Ten times a year, a turning lidar of 155 g has to be mounted on the flat roof of a robot's nose, indoors. Take the lidar's axis on the roof as datum. The roof has M3 threads 46 mm to each side and 14 mm forward, and a 14 mm hole for the lead 14 mm rearward. The lidar is 69 mm across, with three M2.5 threads in its underside on a 46 mm circle, one of them straight ahead; its beam leaves 31 mm above that underside and must pass the middle of a slit 37 mm above the roof. The slit is in a cover whose front face stands 9 mm behind the axis, with a round bay of 75 mm about the lidar.

The beam fixes the thickness: 37 less 31 leaves 6 mm between roof and lidar. That is plenty for a 155 g load, so sintered PA12 will do, and the plate can take any outline.

The lidar's threads face down, so its screws must come from below. Their heads are sunk 3 mm into the underside, with 3 mm of nylon left under them, and the plate still lies flat on the roof. The lidar is therefore screwed to the plate first. The two roof screws lie 48 mm from the axis, outside the lidar's 34.5 mm radius, so a key reaches them afterwards from above. They bear on 2 mm and leave 4 mm of an M3x6 for the thread.

The plate is 120 mm wide and ends 0.3 mm before the cover. Only a disc of the lidar's own 69 mm goes on into the bay, with 3 mm round it. A 14 mm hole continues the one for the lead. The front corners are rounded to 24 mm.

The model, in build123d:

```python
"""Lidar plate. The datum, the lidar's axis on the roof, is at (0, 32, 142) here; -y is forward and z up."""

import math
from functools import cache
from build123d import *

FIT = 0.3
M25_CLEAR = 2.8
M3_CLEAR = 3.3
M25_HEAD = 5
HULL_TOP = 142
NOSE_PLATE_T = 3
COVER_HALF = 60
COVER_FRONT = 41
LIDAR_Y = 32
LIDAR_D = 69
LIDAR_CIRCLE = 46
LIDAR_PLATE_T, LIDAR_PLATE_R, LIDAR_SCREWS, LIDAR_LEAD_Y, LIDAR_LEAD_D = 6, 24, [(-46, 18), (46, 18)], 46, 14
CUT = Mode.SUBTRACT
STANDING = (Align.CENTER, Align.CENTER, Align.MIN)
Z = Vector(0, 0, 1)


def both(half, middle=0):
    return (middle - half, middle + half)


def circle_of(count, d, start=0):
    return [(d / 2 * math.cos(a), d / 2 * math.sin(a)) for a in (math.radians(start + 360 * k / count) for k in range(count))]


def block(x, y, z, mode=Mode.ADD):
    with Locations((min(x), min(y), min(z))):
        Box(*(abs(b - a) for a, b in (x, y, z)), align=Align.MIN, mode=mode)


def posts(spots, way, d, length, mode=Mode.ADD):
    with Locations(*[Plane(spot, z_dir=way) for spot in spots]):
        Cylinder(d / 2, length, align=STANDING, mode=mode)


def holes(spots, way, d, depth, lead=0):
    posts(spots, way, d, depth, CUT)
    if lead:
        with Locations(*[Plane(spot, z_dir=way) for spot in spots]):
            Cone(d / 2 + lead, d / 2, lead, align=STANDING, mode=CUT)


def screw_holes(seats, way, clear, grip, head, room):
    """Clearance holes that run along way from the seats of the heads, and counterbores back from there."""
    holes(seats, way, clear, grip)
    holes(seats, -way, head, room)


@cache
def make_lidar_plate():
    span = (HULL_TOP, HULL_TOP + LIDAR_PLATE_T)
    with BuildPart() as plate:
        block(both(COVER_HALF), (-NOSE_PLATE_T, COVER_FRONT - FIT), span)
        fillet(plate.faces().sort_by(Axis.Y)[0].edges().filter_by(Axis.Z), LIDAR_PLATE_R)
        posts([(0, LIDAR_Y, HULL_TOP)], Z, LIDAR_D, LIDAR_PLATE_T)
        screw_holes([(x, y, HULL_TOP + 2) for x, y in LIDAR_SCREWS], -Z, M3_CLEAR, 2, 7, LIDAR_PLATE_T)
        screw_holes([(x, LIDAR_Y + y, span[1] - 3) for x, y in circle_of(3, LIDAR_CIRCLE, -90)], Z, M25_CLEAR, 3, M25_HEAD, 3)
        holes([(0, LIDAR_LEAD_Y, HULL_TOP)], Z, LIDAR_LEAD_D, LIDAR_PLATE_T)
    return plate.part


result = make_lidar_plate()
```
